Base of a small camera gimbal: it hangs on rubber dampers and carries the gimbal's upright on one side and its circuit board on the other. Positions count from the centre of the damper square, x to the rear.

- Dampers: four, on a 65 mm square, with 9 mm necks grooved for 2 mm of plate. Their rubber must not be cut.
- Upright: its foot is 26 mm wide and 4 mm thick, centred at x = 32.5 mm and standing across x. It has two M2 threads, 17 mm apart, in its end and must stand square.
- Board: 52 mm square, with 3.2 mm holes on a 45 mm square, on 3 mm spacers, held by nylon M3 screws.
- Load: up to 9 N at each damper in a hard landing, all coming from the upright.
- Keep it light.
- 15,000 a year, for dry outdoor use.

The damper groove asks for 2 mm sheet, and the number pays for a stamping die. What needs accuracy is then machined in one set-up.

The upright stands in a groove 4.1 mm wide and 0.4 mm deep, which squares it before the two screws are tightened through 2.2 mm holes. The sides are hollow, 27.5 mm from the centre, but the rear edge is straight at 35.5 mm because the groove reaches 34.6 mm.

Four M3 threads take the board's screws. Nylon screws need little grip, so 2 mm of thread is enough.

Two windows, 53 × 15.5 mm, save about 8 g. They leave a 9 mm bar at the rear. Where the groove thins it, the two dampers on one side bend it with 18 N × 20 mm, about 80 MPa, and the front one also twists it with 9 N × 63.5 mm, about 75 MPa in shear. Together that is √(80² + 3 × 75²), about 150 MPa, even with no help from the strip between the windows. The sheet is 6061-T6 aluminium, which yields at 240 MPa or more. The blank is tumbled to spare the rubber, then anodised.

CAD program (OpenSCAD, mm):

```openscad
// Carrier plate.

$fn = 96;

DAMPER_PITCH = 65;
PLATE_T = 2;
EYE_D = 14.5;
EYE_HOLE = 9;
WAIST = 27.5;  // from the middle to a hollow side
CARRIER_REAR = 35.5;
WINDOW_L = 53;
WINDOW_W = 15.5;
WINDOW_Y = 12.75;
SEAT_L = 30;  // the carrier's groove for the post's foot
SEAT_DEPTH = 0.4;
POST_X = 34.5;  // rear face of the post
M2_CLEAR = 2.2;
M3 = 3;
FRAME_T = 4;
BLEND_R = 3.5;
JOINT_PITCH = 17;  // the two M2 screws into the post's foot
SEAT_PLAY = 0.1;
BOARD_PITCH = 45;
JOINT_Y = [-JOINT_PITCH / 2, JOINT_PITCH / 2];
eps = 0.01;

function polar(radius, angle) = radius * [cos(angle), sin(angle)];

function square_corners(side) =
    [for (p = [[-1, -1], [1, -1], [1, 1], [-1, 1]]) p * side / 2];

// Points along an arc, without its end point
function arc(centre, radius, from, to, steps = 48) =
    [for (i = [0 : steps - 1]) centre + polar(radius, from + (to - from) * i / steps)];

POST_HOLES = [for (y = JOINT_Y) [POST_X - FRAME_T / 2, y]];
BOARD_HOLES = square_corners(BOARD_PITCH);
EYES = square_corners(DAMPER_PITCH);

module slot(length, width) {
    hull()
        for (side = [-1, 1])
            translate([side * (length - width) / 2, 0])
                circle(d = width);
}

// Four eyes joined by hollow sides
module outline() {
    half = DAMPER_PITCH / 2;
    eye = EYE_D / 2;
    side_r = (pow(half, 2) + pow(half - WAIST, 2) - pow(eye, 2)) / (2 * (eye + half - WAIST));
    lean = atan2(WAIST + side_r - half, half);
    polygon([
        for (turn = [0 : 90 : 270])
            each concat(
                arc(polar(WAIST + side_r, turn), side_r, turn + 270 - lean, turn + 90 + lean),
                arc(polar(half * sqrt(2), turn + 45), eye, turn + lean - 90, turn + 180 - lean)
            )
    ]);
}

// The outline with a straight rear, and two long windows
module carrier_sketch() {
    difference() {
        offset(r = -BLEND_R) offset(delta = BLEND_R) union() {
            outline();
            translate([WAIST - 1, -DAMPER_PITCH / 2])
                square([CARRIER_REAR - WAIST + 1, DAMPER_PITCH]);
        }
        for (p = EYES)
            translate(p) circle(d = EYE_HOLE);
        for (y = [-WINDOW_Y, WINDOW_Y])
            translate([0, y]) slot(WINDOW_L, WINDOW_W);
    }
}

module seat_sketch() {
    translate([POST_X - FRAME_T / 2, 0])
        rotate(90) slot(SEAT_L, FRAME_T + SEAT_PLAY);
}

difference() {
    linear_extrude(PLATE_T) carrier_sketch();
    translate([0, 0, PLATE_T - SEAT_DEPTH])
        linear_extrude(SEAT_DEPTH + eps) seat_sketch();
    for (p = BOARD_HOLES)
        translate([p.x, p.y, -eps]) cylinder(d = M3, h = PLATE_T + 2 * eps);
    for (p = POST_HOLES)
        translate([p.x, p.y, -eps]) cylinder(d = M2_CLEAR, h = PLATE_T + 2 * eps);
}
```
